- Front half of a delivery robot's base cover, on the side without a bumper.
- Datum: x 0 and y 0 in the robot's middle, front negative; z 0 on the floor.
- Outline: half width 210 at y 52, front at y −245 curved at 1,100, corners 80.
- Rear half: meets this part at y 52, and springs 3 mm away from it in use. The gap must not show the inside.
- Cabinet above: its sill's lower edge is at z 248.
- Deck cover: its edge lies at least 14.3 mm inside the outline.
- Brackets: outer faces at x ±206.7, M4 threads at y 22, z 60 and 208.
- Emergency stop for a 22.3 hole: centre z 157, head 32 wide and 39 tall. Passing trolleys must not press it.
- Depth camera looks out at z 201, through a 48 × 20 window. Its board seats at y −229, with screws at x ±32.
- A laser scanner sweeps z 232 to 246 ahead of y −120.
- Speaker on the right: y −146, z 120.
- Two light strips and their lamp boards fit in it. The boards seat at y −209, with screws at x ±104 and ±160, z 145.
- Impact: 73 kg at 0.3 m/s, 3.3 J.
- One per robot, 3,000 yearly, indoors.

Lamps, camera, button and speaker all need seats in one curved skin, so I mould it in ABS, 3 mm thick. Below the inner ends of the light strips, two creases thin it to 1.8 mm, so the impact test must strike there too. The mould opens forwards. Two slides form the flanks, with the sound holes and the countersinks for the side screws.

The stop button stands in a well 40 deep, which keeps its head 1 mm below the skin. The well widens outward to let fingers in.

The top ends at z 222, under the scanner's view. Only behind y −120 do two pillars rise to z 247.5 and close the flanks.

A lip 1.3 thick runs 6 mm past each rear edge. With the rear half sprung out, it still laps by about 2.5 mm. The lower edge is 30 to 33 mm over the floor.

The speaker sounds through 19 holes of 2.5 mm. Light strips lie in seats with a 2.5 mm ledge for adhesive. Whether the skin takes the 3.3 J without a crack is to be tested.

The model, in CadQuery:

```python
"""Front shell."""

import math
import cadquery as cq

SIDES = (1, -1)  # right, left
RIGHT = (1, 0, 0)
BACK = (0, 1, 0)
FORE = (0, -1, 0)
CLEAR = {3: 3.4, 4: 4.5, 5: 5.5, 6: 6.6, 8: 9}  # clearance holes, ISO 273
SINK = 2.24  # countersunk head over its thread, ISO 10642
PILOT = {2.9: 2.3, 3.5: 2.8}  # cored holes for screws that form their thread
WIDTH, DEPTH = 420, 490
CORNER, CROWN = 80, 1100  # radii in plan
WALL, DRAFT, SEAM = 3, 0.6, 0.5
COVE = WALL / 2  # radius of the inside corners between moulded walls
LAP = 3
LAP_T = 1.3
SPLIT = 52  # y where the base shells meet, behind the pillars
PILLAR = -120  # y where the pillars begin
BASE = (WIDTH / 2, DEPTH / 2, CORNER, DRAFT, SPLIT)
SKIRT, FRONT_DECK, REAR_DECK = 30, 222, 198
BASE_EDGE, BASE_RIM = 4, 14
SILL_FRONT = 248
SILL_TOP = 274
STOP_Z, STOP_HOLE, WELL, WELL_DEPTH = 157, 22.3, 54, 40  # hole for a 22 mm button, IEC 60947-5-1
WINDOW, WINDOW_Z = (48, 20), 201
FRONT_CAMERA_Y = -229
FRONT_CAMERA_PITCH = 64
STRIP = ((81, 157), (97, 181))  # inner end of a light strip: foot and head
STRIP_END, STRIP_LEDGE = (-193, -182), 2.5  # y of its outer end: foot and head
CREASE_TIP, CREASE_DEPTH = (42, 108), 1.3
LAMP_AT, LAMP_Z, LAMP_PITCH = (132, -209), 145, 56
SIDE_SCREW_Y, SIDE_SCREW_Z = 22, (60, 208)
GRILLE, GRILLE_PITCH = (-146, 120), 8
CASTOR_H = 81
BOTTOM_T = 5
BOTTOM = CASTOR_H + BOTTOM_T  # upper face of the robot's bottom plate
BUMPER_TRAVEL = 3


def slope(degrees):
    return math.tan(math.radians(degrees))


def pair(centre, pitch):
    return [(centre[0] + a * pitch / 2, centre[1]) for a in SIDES]


def ring(radius, count, start=0):
    return [(radius * math.cos(a), radius * math.sin(a)) for a in (math.radians(start + 360 * k / count) for k in range(count))]


def pin(at, way, d, length, draft=0):
    """A round pin or hole from a point along a direction; it grows by its draft."""
    at, way = cq.Vector(at), cq.Vector(way)
    if draft:
        return cq.Solid.makeCone(d / 2, d / 2 + length * slope(draft), length, at, way)
    return cq.Solid.makeCylinder(d / 2, length, at, way)


def countersink(at, way, size, length):
    """The hole for a countersunk screw that enters at a point."""
    head = SINK * size
    return pin(at, way, head, (head - CLEAR[size]) / 2, -45).fuse(
        pin(at, way, CLEAR[size], length), pin(at, cq.Vector(way) * -1, head, 1)
    )


def plan(inset=0):
    """An outline in plan: crowned ends, round corners, straight sides."""
    half_w, half_d, corner, draft, widest = BASE
    lean = cq.Vector(math.cos(math.radians(draft)), -math.sin(math.radians(draft)))
    corners = []
    for end in SIDES:  # front, then rear
        hub, x = cq.Vector(0, CROWN - half_d), half_w - corner
        for _ in range(5):
            y = hub.y - math.sqrt((CROWN - corner) ** 2 - x * x)
            x = half_w - (end * widest - y) * slope(draft) - corner / lean.x
        centre = cq.Vector(x, hub.y - math.sqrt((CROWN - corner) ** 2 - x * x))
        out = (centre - hub).normalized()
        points = [centre + way * (corner - inset) for way in (out, (out + lean).normalized(), lean)]
        corners.append([(p.x, end * p.y) for p in points])
    (blend, middle, flank), (rear_blend, rear_middle, rear_flank) = corners
    waist = (half_w - inset / lean.x, widest)

    def left(p):
        return (-p[0], p[1])

    return (
        cq.Workplane("XY")
        .moveTo(*left(blend))
        .threePointArc((0, inset - half_d), blend)
        .threePointArc(middle, flank)
        .lineTo(*waist)
        .lineTo(*rear_flank)
        .threePointArc(rear_middle, rear_blend)
        .threePointArc((0, half_d - inset), left(rear_blend))
        .threePointArc(left(rear_middle), left(rear_flank))
        .lineTo(*left(waist))
        .lineTo(*left(flank))
        .threePointArc(left(middle), left(blend))
        .close()
    )


def crown_y(x, inset=0):
    """How far the crowned end lies from the middle, at x."""
    return DEPTH / 2 - CROWN + math.sqrt((CROWN - inset) ** 2 - x * x)


def upright(inset, z0, z1):
    """The outline in plan, raised from z0 to z1."""
    return plan(inset).extrude(z1 - z0).translate((0, 0, z0))


def across(points):
    """A side view (y, z), drawn out along x."""
    return cq.Workplane("YZ", origin=(-WIDTH, 0, 0)).polyline(points).close().extrude(2 * WIDTH)


def slab(y0, y1):
    """A box over the full width, from y0 to y1."""
    return cq.Workplane("XY").box(2 * WIDTH, y1 - y0, 400, centered=(True, False, False)).translate((0, y0, 0))


def base_side_x(y, inset=0):
    return WIDTH / 2 - abs(y - SPLIT) * slope(DRAFT) - inset


def base_body(inset=0):
    """The front half of the base. Top and lower edge lean by the draft."""
    tip, mouth = -(DEPTH / 2 + 5), SPLIT - (SEAM / 2 - 10 * bool(inset))
    lean = abs(tip - mouth) * slope(DRAFT)
    top = FRONT_DECK + (mouth - PILLAR) * slope(DRAFT) - inset
    foot = -SKIRT if inset else SKIRT
    return (
        upright(inset, -2 * SKIRT, SILL_TOP)
        .intersect(across([(tip, foot + lean), (mouth, foot), (mouth, top), (tip, top - lean)]))
        .faces(">Z")
        .edges("not >Y")
        .fillet(COVE if inset else BASE_EDGE)
    )


def base_layer(outer, inner):
    """A layer of the base's wall, between two insets."""
    return upright(outer, BOTTOM, FRONT_DECK).cut(upright(inner, BOTTOM - 1, FRONT_DECK + 1))


def strip_outline(grow=0):
    """What the light strips take out of the shell: bands with a slanted, rounded inner end and a slanted outer end."""
    (x0, z0), (x1, z1) = STRIP
    lean, far = (x1 - x0) / (z1 - z0), WIDTH / 2 + 20
    foot = (x0 - grow * (1.2 + lean), z0 - grow)
    head = (x1 - grow * (1.2 - lean), z1 + grow)
    band = (
        cq.Sketch()
        .polygon([foot, (far, z0 - grow), (far, z1 + grow), head, foot])
        .vertices(cq.selectors.NearestToPointSelector((*head, 0)))
        .fillet(12 + grow)
        .reset()
        .vertices("<X")
        .fillet(1.5)
        .reset()
    )
    rake = (STRIP_END[1] - STRIP_END[0]) / (z1 - z0)
    return (
        cq.Workplane("XZ", origin=(0, -DEPTH / 2, 0))
        .placeSketch(band)
        .extrude(-(STRIP_END[1] + 12 + DEPTH / 2), taper=DRAFT)
        .intersect(across([
            (-DEPTH, z0 - 10),
            (STRIP_END[0] - 10 * rake + grow, z0 - 10),
            (STRIP_END[1] + 10 * rake + grow, z1 + 10),
            (-DEPTH, z1 + 10),
        ]))
        .mirror("YZ", union=True)
    )


def creases():
    """The shallow facets that run down and inward from the light strips, and leave the middle standing as a V."""
    (x0, z0), (tip_x, tip_z) = STRIP[0], CREASE_TIP
    head, tip, tail = (
        cq.Vector(x, depth - crown_y(x), z)
        for x, z, depth in ((x0, z0, CREASE_DEPTH), (tip_x, tip_z, 0), (x0 + 45, z0, -0.6))
    )
    outside = cq.Workplane(cq.Plane(head, normal=(tip - head).cross(tail - head))).rect(400, 400).extrude(50)
    return (
        cq.Workplane("XZ", origin=(0, -DEPTH / 2 - 1, 0))
        .polyline([
            (x0 + 0.8, z0 + 1),
            (x0 + 55, z0 + 1),
            (x0 + 55, tip_z - 12),
            ((2 * tip_x - x0) * 0.24 + tip_x * 0.76, tip_z - 12),
        ])
        .close()
        .extrude(-13, taper=25)
        .intersect(outside)
        .mirror("YZ", union=True)
    )


def grille_holes():
    spots = [(0, 0), *ring(GRILLE_PITCH, 6), *ring(2 * GRILLE_PITCH, 12)]
    return [pin((base_side_x(GRILLE[0] + y, WALL + 0.5), GRILLE[0] + y, GRILLE[1] + z), RIGHT, 2.5, 10, 1) for y, z in spots]


def side_screw_holes(side):
    return [countersink((side * base_side_x(SIDE_SCREW_Y), SIDE_SCREW_Y, z), (-side, 0, 0), 4, WALL + 0.5) for z in SIDE_SCREW_Z]


def lamp_bosses():
    x, y = LAMP_AT
    return [(u, y, z) for s in SIDES for u, z in pair((s * x, LAMP_Z), LAMP_PITCH)]


WELL_FLOOR = -DEPTH / 2 + WELL_DEPTH
FRONT_CAMERA_BOSSES = [(x, FRONT_CAMERA_Y, z) for x, z in pair((0, WINDOW_Z), FRONT_CAMERA_PITCH)]


def stop_well(grow=0):
    """The stop button's well; grown, it is the back of the well's wall."""
    well = pin((0, WELL_FLOOR + grow, STOP_Z), FORE, WELL - 8 + 2 * grow, WELL_DEPTH + 1 + grow, 4)
    return cq.Workplane(obj=well).edges(">Y").fillet(COVE + grow)


def front_shell_room():
    well_mouth = cq.selectors.BoxSelector(
        (-WELL, -DEPTH, 0), (WELL, 2 * WALL - DEPTH / 2, FRONT_DECK), boundingbox=True
    )
    front = base_body(WALL).cut(stop_well(WALL)).edges(well_mouth).fillet(COVE)
    room = (
        upright(WALL, REAR_DECK, SILL_TOP + 30)
        .intersect(slab(PILLAR + WALL, SPLIT + 10))
        .edges("|Z and <Y")
        .fillet(COVE)
        .union(front)
        .union(upright(BASE_RIM, REAR_DECK, SILL_TOP + 30).intersect(slab(-DEPTH, SPLIT + 10)))
    )
    # what the light strips are bonded on
    room = room.cut(base_layer(1, WALL + 1.4).intersect(strip_outline(STRIP_LEDGE)))
    for at in lamp_bosses() + FRONT_CAMERA_BOSSES:
        room = room.cut(pin(at, FORE, 6, 40, DRAFT)).union(pin(at, FORE, PILOT[2.9], 11, -DRAFT))
    return room


def seam_laps():
    """The front shell's lips, which reach in behind the bumper's edge."""
    inner, mouth = base_side_x(SPLIT, WALL), SPLIT - SEAM / 2
    return (
        cq.Workplane("XZ", origin=(0, mouth, (SKIRT + REAR_DECK - WALL) / 2))
        .pushPoints([(side * (inner + LAP_T / 2), 0) for side in SIDES])
        .rect(LAP_T, REAR_DECK - SKIRT - 3 * WALL)
        .extrude(-(BUMPER_TRAVEL + LAP), taper=DRAFT)
    )


def make_front_shell():
    window = (
        cq.Workplane("XZ", origin=(0, -DEPTH / 2, WINDOW_Z))
        .placeSketch(cq.Sketch().rect(*WINDOW).vertices().fillet(min(WINDOW) / 2 - 0.5).reset())
        .extrude(-5, taper=DRAFT)
    )
    pillars = upright(0, REAR_DECK, SILL_FRONT - SEAM).intersect(slab(PILLAR, SPLIT - SEAM / 2))
    shell = (
        base_body()
        .union(pillars)
        .cut(front_shell_room())
        .cut(stop_well())
        .cut(pin((0, -DEPTH / 2 + 2.5, STOP_Z), FORE, WELL - 4, 3, 45))
        .cut(pin((0, WELL_FLOOR, STOP_Z), BACK, STOP_HOLE, WALL))
        .cut(window)
        # creases, seats and windows of the two light strips
        .cut(creases())
        .cut(base_layer(-1, WALL).intersect(strip_outline()))
        .cut(strip_outline(-STRIP_LEDGE))
    )
    for hole in side_screw_holes(1) + side_screw_holes(-1) + grille_holes():
        shell = shell.cut(hole)
    return shell.union(seam_laps())


result = make_front_shell()
```
